Background: twelve coils are needle-wound straight onto the teeth of a stator. At its front end the wire must turn round each tooth without touching iron, and resin is then cast over it. Heights run from the core's end face.

- Core bore 40 mm; teeth 5 mm wide; slot floors 26.7 mm from the axis.
- Slot liners stand 2.3 mm out of the core and follow the slots' outline.
- Wire 0.5 mm. The innermost turns cross the tooth 20.8 mm from the axis at the closest; the finished coil reaches 5.6 high.
- A needle, 1.2 mm across, passes between neighbouring coils.
- Resin ends at 6.3, where a heat pad lies; the part should bound it outside.
- Housing wall: 56 mm across up to 2.5 high, tapering to 55.7.
- Up to 130 °C, 1.5 kV in test.
- 20,000 a year.

One moulding caps all twelve teeth. PPS with 40% glass stands the heat and fills thin walls.

Its foot is 2.5 mm high and has twelve slot-shaped openings, with 0.05 mm of play round the liners, which locate it. Over each tooth a saddle rises to 2.85 mm, with rounded edges for the wire to turn on.

A fence at the bore stops the innermost turns at 20.8 mm. It is 5.8 high, just above the coil, and 8.6 wide. Neighbouring fences leave 1.8 mm at the bore, enough for the needle.

The outer ring, 53.4 mm inside and 0.95 thick, rises to 6.3 mm and bounds the resin. The foot's rim is 55.6 mm, only 0.2 mm from the housing, so a gate stub there could touch. The gate goes under one tooth instead, in a dimple 0.6 deep, where the stub stays clear of the core.

CAD program (CadQuery, mm):

```python
"""Insulator."""

import math
import cadquery as cq

SLOTS, BORE_D, SLOT_FLOOR, SLOT_MOUTH, SLOT_R = 12, 40, 26.7, 2, 0.6
TOOTH_W, TIP_ROOT, TIP_END = 5, 20.8, 20.1
HALF_SLOT = 180 / SLOTS
WIRE = 0.5
ROW_0 = 21.15
CLIMB_IN = 0.1
CUFF_H, SADDLE_H, FENCE_H, FENCE_W, CUFF_PLAY = 2.5, 2.85, 5.8, 8.6, 0.05  # heights over the core
RING_ID = 53.4
RING_T = 0.95
RING_FOOT_D = 55.6
FRONT_RING_H = 6.3
GATE_U, DIMPLE_D, DIMPLE_DEEP = 23.7, 3, 0.6  # each insulator is gated in a dimple under one tooth, where the stub touches nothing


def lean(depth, angle):
    return abs(depth) * math.tan(math.radians(angle))


def turned(points):
    """A solid of revolution about Z through (radius, z) points."""
    return cq.Workplane("XZ").polyline(points).close().revolve(360, (0, 0, 0), (0, 1, 0))


def slot_side():
    """One flank of the slot that lies along X: from the bore past the tooth's tip and root to the slot's floor."""
    c, s = math.cos(math.radians(HALF_SLOT)), math.sin(math.radians(HALF_SLOT))
    floor = (SLOT_FLOOR - TOOTH_W / 2 * s) / c
    flank = [(u * c + TOOTH_W / 2 * s, u * s - TOOTH_W / 2 * c) for u in (TIP_ROOT, floor)]
    return [(BORE_D / 2 - 1, SLOT_MOUTH / 2), ((TIP_END - SLOT_MOUTH / 2 * s) / c, SLOT_MOUTH / 2), *flank]


def around(body, start=0):
    """One copy of the body for each slot, turned about Z."""
    return (
        cq.Workplane("XY")
        .polarArray(0, start, 360, SLOTS)
        .eachpoint(lambda loc: body.val().moved(loc))
    )


def end_cap(ring_h, fence):
    """Caps one end of the teeth: a foot between the liners' cuffs, a saddle and a fence for each coil, and the outer ring."""
    r, thin = RING_ID / 2, lean(ring_h - CUFF_H, 0.5)
    cuff = (
        cq.Workplane("XY")
        .polyline([(x, -y) for x, y in slot_side()] + slot_side()[::-1])
        .close()
        .offset2D(CUFF_PLAY, "intersection")
        .extrude(CUFF_H)
        .edges("|Z")
        .filter(lambda e: abs(e.Center().y) > SLOT_MOUTH)
        .fillet(SLOT_R + CUFF_PLAY)
        .union(
            cq.Workplane("XY")
            .center(BORE_D / 2, 0)
            .rect(4, 2 * SLOT_MOUTH)
            .extrude(CUFF_H)
        )
    )

    saddle = (
        cq.Workplane("YZ", origin=(BORE_D / 2 + 0.5, 0, 0))
        .center(0, SADDLE_H / 2)
        .rect(TOOTH_W - 2 * CUFF_PLAY, SADDLE_H)
        .extrude(r - BORE_D / 2 - 0.2)
        .edges("|X and >Z")
        .fillet(SADDLE_H - CUFF_H)
    )
    fence_end = math.sqrt((BORE_D / 2) ** 2 - (FENCE_W / 2) ** 2)
    tooth = saddle.union(
        cq.Workplane("XY", origin=(0, 0, CUFF_H))
        .moveTo(fence, -FENCE_W / 2)
        .lineTo(fence, FENCE_W / 2)
        .lineTo(fence_end, FENCE_W / 2)
        .threePointArc((BORE_D / 2, 0), (fence_end, -FENCE_W / 2))
        .close()
        .extrude(FENCE_H - CUFF_H, taper=0.5)
    )

    dimple = cq.Solid.makeCone(
        DIMPLE_D / 2, DIMPLE_D / 2 - lean(DIMPLE_DEEP, 15), DIMPLE_DEEP, pnt=cq.Vector(GATE_U, 0, 0)
    )
    return (
        cq.Workplane("XY")
        .circle(RING_FOOT_D / 2)
        .circle(BORE_D / 2)
        .extrude(CUFF_H)
        .cut(around(cuff, HALF_SLOT))
        .union(turned([(r, CUFF_H), (r + RING_T, CUFF_H), (r + RING_T - thin, ring_h), (r + thin, ring_h)]))
        .union(around(tooth))
        .cut(cq.Workplane(obj=dimple))
    )


result = end_cap(FRONT_RING_H, ROW_0 - CLIMB_IN - WIRE / 2)
```
